The tilting part of a robot's wrist hangs in a crossed roller bearing. This piece clamps the bearing's outer ring into the tilting housing.

- Housing face: flat round the bearing, with eight M3 threads on a 92 mm circle.
- Bearing: outside 86 mm. Its outer ring stands 0.2 mm proud of the housing; its face runs from 75 to 86 mm across.
- The inner ring and a 74 mm collar stand still while the housing turns, and must not be touched.
- The fork's wall is 4 mm from the housing face and also stands still.
- In a crash stop the wrist and its load push along the axis: 24 kg × 48 rad/s² × 2.0 m = 2.3 kN.
- 400 a year, splashes possible.

Only 4 mm separate housing and fork, so the answer is a flat ring with countersunk screws. Sheet of 2.5 mm, lying 0.2 mm off the housing, leaves 1.3 mm of air to the fork.

That 0.2 mm gap is wanted: the ring meets the bearing first, so the screws are sure to clamp it. They pull 3 mm outside the bearing's edge, though, and dish the thin ring: at about 500 N a screw its rim comes down on the housing, which then takes nearly half of any further pull. Drawn to 1 N m, a screw pulls about 1.7 kN, of which some 1.1 kN reaches the bearing. The 2.3 kN of a crash, shared evenly, is under 300 N a screw, so the clamp holds.

The bore is 81.5 mm. It covers the outer 2.25 mm of the bearing ring all round and stays well clear of the inner ring and collar. The outside is 101 mm, which leaves metal beyond the screw circle.

Mild steel is laser-cut to the two circles. The holes are then drilled and countersunk in a jig, and the ring is blackened, as paint would add thickness under a clamp.

The part in CadQuery (millimetres):

```python
"""Roller presser."""

import cadquery as cq

CLEARANCE = {3: 3.4, 4: 4.5, 5: 5.5, 6: 6.6, 8: 9, 10: 11}
SUNK_HEAD = {3: (6.72, 2)}  # ISO 10642: across, key

PRESSER_SHEET = 2.5
ROLLER_PRESSER = (101, 81.5, 92, 8)

outer_d, inner_d, bolt_circle, count = ROLLER_PRESSER

presser = (
    cq.Workplane("XY")
    .circle(outer_d / 2)
    .circle(inner_d / 2)
    .extrude(PRESSER_SHEET)
    .faces(">Z")
    .workplane(origin=(0, 0, PRESSER_SHEET))
    .polarArray(bolt_circle / 2, 180 / count, 360, count)
    .cskHole(CLEARANCE[3], SUNK_HEAD[3][0], 90)
)

result = presser
```
